Each motor of a small quadcopter hangs in a cup that is open below. This piece closes the cup, and the aircraft stands on four of them. Datum: the motor's axis at floor level, z up, 0° toward the aircraft's centre; mm.

- Cup: lower rim at z 6.5, 8.9 across outside, growing to 9 at z 8.7.
- Three loops on the cup at 60°, 180° and 300°: slots 3.3 wide, outer wall at R5.75, from z 8.7 to 9.9.
- Motor: can 7 across, rear rim at z 1.9; it must not slip down.
- Two 0.6 leads leave the motor's rear and climb at 0° into a groove under an arm.
- Goes on by hand from below, without loose fasteners.
- The 45 g aircraft may land on one cap from 1 m, 0.44 J.
- Needed: 400,000 a year.

With 400,000 to fit by hand, I want a snap and nothing else. Three hooks, 3 mm wide and 0.7 mm thick, rise through the loops and catch above them with 0.2 mm of play. To pass, a barb moves in by 0.35 mm over a free length of 3.6 mm. The hook is curved like the cap, so at its root the outer face lies 0.43 mm from the neutral axis and the inner corners 0.52 mm: 3 x 0.43 x 0.35 / 3.6² = 3.5 % stretch outside and 3 x 0.52 x 0.35 / 3.6² = 4.2 % squeeze at the corners, which polypropylene takes. The cup stands 0.5 mm behind the hook, so there is room to bend.

The barbs point outward with nothing beneath them. The mould's lower half can reach up to them, and no slides are needed.

In an upright landing the cap's rim pushes straight on the cup's rim, so the hooks carry none of the blow. Inside, a ledge at z 1.9 backs up the can. The well below it, over a 0.8 mm sole, gives the leads room to turn. They leave by a slot 2 mm wide at the rim. The sole's edge is rounded to 1.1 mm.

The model, in CadQuery:

```python
"""Motor cap."""

import math
import cadquery as cq

DRAFT = 1
SHUT_OFF = 3  # draft of the slot's edges, where the mould's halves shut on each other
PLAY = 0.2  # of the hooks above the loops: twice the moulding tolerance
CUP_BOTTOM, CUP_TOP = 6.5, 18.9
LOOP_ANGLES = (60, 180, 300)
LOOP_R, LOOP_SLOT_R = 6.55, 5.75
LOOP_TOP = 9.9
CAP_R = 4.5
CAP_EDGE_R = 1.1
CAP_BORE = 7.3
CAP_FLOOR = 0.8
CAP_SLOT_W = 2  # at the rim
HOOK_W, HOOK_T, HOOK_BARB, HOOK_NOSE = 3, 0.7, 0.4, 1.4
HOOK_LEAD_IN = 0.4  # at both sides of its nose
HOOK_R = LOOP_SLOT_R - 0.05
HOOK_CATCH = LOOP_TOP + PLAY
MOTOR_D, MOTOR_L = 7, 16
MOTOR_FACE = CUP_TOP - 1


def tan(degrees):
    return math.tan(math.radians(degrees))


def turned(profile):
    """A profile (r, z) turned about z."""
    return cq.Workplane("XZ").polyline(profile).close().revolve(360, (0, 0, 0), (0, 1, 0))


def cap_hook():
    """A hook on +x. Its nose is ramped outside, relieved inside so that it bends clear of the cup, and chamfered at both sides."""
    inner, top, half = HOOK_R - HOOK_T, HOOK_CATCH + HOOK_NOSE, HOOK_W / 2
    hook = turned([(CAP_R - 0.4, CUP_BOTTOM - 2.4), (HOOK_R - 0.05, CUP_BOTTOM - 0.9), (HOOK_R, HOOK_CATCH), (HOOK_R + HOOK_BARB, HOOK_CATCH), (HOOK_R + HOOK_BARB, HOOK_CATCH + 0.2),
                   (HOOK_R - 0.05, top), (inner + 0.15, top), (inner, HOOK_CATCH), (inner - 0.05, CUP_BOTTOM), (CAP_R - 0.4, CUP_BOTTOM)])
    hook = hook.intersect(cq.Workplane("XY").box(2 * LOOP_R, HOOK_W, top + 1, centered=(False, True, False)))
    lead_in = (
        cq.Workplane("YZ")
        .polyline([(half - HOOK_LEAD_IN, top), (half, top - 2 * HOOK_LEAD_IN), (half, top)])
        .close()
        .extrude(LOOP_R)
    )
    return hook.cut(lead_in).cut(lead_in.mirror("XZ"))


def cap_slot():
    """The slot through which the motor's leads climb to the arm."""
    length = CAP_R + 0.5
    return (
        cq.Workplane("XY", origin=(0, 0, CUP_BOTTOM))
        .center(length / 2, 0)
        .rect(length, CAP_SLOT_W)
        .extrude(CAP_FLOOR - CUP_BOTTOM, taper=SHUT_OFF)
    )


foot_r = CAP_R - CUP_BOTTOM * tan(DRAFT)
cap = turned([(0, 0), (foot_r, 0), (CAP_R, CUP_BOTTOM), (0, CUP_BOTTOM)])
cap = cap.faces("<Z").edges().fillet(CAP_EDGE_R)

# hooks that snap into the cup's loops
hook = cap_hook()
for a in LOOP_ANGLES:
    cap = cap.union(hook.rotate((0, 0, 0), (0, 0, 1), a))

# bore, with a ledge under the motor's rim and a well for its leads
ledge = MOTOR_FACE - MOTOR_L
bore = turned([(0, CAP_FLOOR), (MOTOR_D / 2 - 0.8, CAP_FLOOR), (MOTOR_D / 2 - 0.45, ledge), (CAP_BORE / 2 - 0.05, ledge), (CAP_BORE / 2, CUP_BOTTOM - 0.3),
               (CAP_BORE / 2 + 0.2, CUP_BOTTOM), (0, CUP_BOTTOM)])
cap = cap.cut(bore).cut(cap_slot())

result = cap
```
